Two lift chains end at the mast's head, and the lift cylinder's top needs steadying there. One bracket should do both.

Datum is the cylinder's axis. The head tie, 20 mm thick and reached from its front, has its rear face 57 in front; its four 13.5 holes lie at 92 and 152 to each side. The cylinder's collar is 70 across and must be free to line itself up by about 1 mm. The chain anchors are M16, 40 in front and 62 to each side, and each pulls up with 7.6 kN. A cable socket with two M4 screws, 28 apart across the truck, stands 40 in front and 122 to the near side.

The carriage passes behind: a sensor reaches 17 in front of the axis, between 78 and 196 on the far side, and lugs from 46 outward reach 22 behind it. Indoors, 300 a year.

A flat plate can hold chains, cable and cylinder at one level, so I laser cut it from S355. The M12 screws enter its front edge. At 25 mm thick it leaves 6.5 above and below each thread.

The body is 37 deep and stops 20 in front of the axis, which lets the sensor pass with 3 to spare. Its half width of 168 leaves 16 beyond the outer screws. The two chains pull 15.2 kN, or 3.8 kN per screw on average.

In the middle two horns reach round the collar to 18 behind the axis, 4 short of the passing lugs. The 72 mm seat gives the collar 1 mm all round. The mouth between the horns is about 62, narrower than the collar, so the cylinder cannot lean out; the bracket goes on from above. The anchors get 16.5 holes and the socket two M4 threads.

CAD program (CadQuery, mm):

```python
"""Anchor bracket. The cylinder's axis is at x = -17, y = 0; +x is the front, +y the far side, and the underside is at z = 0."""

import cadquery as cq

BACK = (-1, 0, 0)
DOWN = (0, 0, -1)
SIDES = (-1, 1)  # near, far
COARSE = {3: 0.5, 4: 0.7, 5: 0.8, 6: 1, 8: 1.25, 10: 1.5, 12: 1.75, 16: 2}  # ISO 261 pitches
EDGE_BREAK = 0.5
HEAVY = 25  # the plate's thickness
MAST_FRONT = 40
RAM_X = -17
COLLAR_D = 70
SHEAVE_R = 40
CHAIN_Y = 62
BRACKET_HALF, BRACKET_BACK, BRACKET_HORN, BRACKET_SCREW_Y = 168, 3, (18, 43), (-152, -92, 92, 152)
CABLE_Y, SOCKET = -122, (30, 36, 30)  # the mast cable and its fixed end


def blind(plate, points, way, d, depth):
    """Cuts blind tapped holes in the plate."""
    pitch = COARSE[d]
    r, core = d / 2, round(d - pitch, 1) / 2
    end = depth + 3 * pitch
    outline = [(0, -1), (r, -1), (r, depth), (core, depth), (core, end), (0, end + 0.6 * core)]
    tool = cq.Workplane("XZ").polyline(outline).close().revolve(360, (0, 0), (0, 1)).val()
    for p in points:
        plate = plate.cut(cq.Workplane(obj=tool.moved(cq.Plane(origin=p, normal=way).location)))
    return plate


CHAIN_X = RAM_X + SHEAVE_R
SOCKET_SCREWS = [(0, s * (SOCKET[1] / 2 - 4)) for s in SIDES]


def bracket_blank():
    horn = [(BRACKET_BACK + 1, CHAIN_Y), (RAM_X - BRACKET_HORN[0], BRACKET_HORN[1])]
    horns = cq.Workplane("XY").polyline(horn + [(x, -y) for x, y in horn[::-1]]).close().extrude(HEAVY)
    collar = cq.Workplane("XY").moveTo(RAM_X, 0).circle(COLLAR_D / 2 + 1).extrude(HEAVY)
    return (
        cq.Workplane("XY")
        .moveTo((BRACKET_BACK + MAST_FRONT) / 2, 0)
        .rect(MAST_FRONT - BRACKET_BACK, 2 * BRACKET_HALF)
        .extrude(HEAVY)
        .union(horns)
        .cut(collar)  # steadies the cylinder's head, and lets it line itself up
    )


bracket = bracket_blank().faces("|Z").edges().chamfer(EDGE_BREAK)
bracket = bracket.cut(
    cq.Workplane("XY").pushPoints([(CHAIN_X, s * CHAIN_Y) for s in SIDES]).circle(16.5 / 2).extrude(HEAVY)
)
bracket = blind(bracket, [(MAST_FRONT, y, HEAVY / 2) for y in BRACKET_SCREW_Y], BACK, 12, 24)
bracket = blind(bracket, [(CHAIN_X + x, CABLE_Y + y, HEAVY) for x, y in SOCKET_SCREWS], DOWN, 4, 10)

result = bracket
```
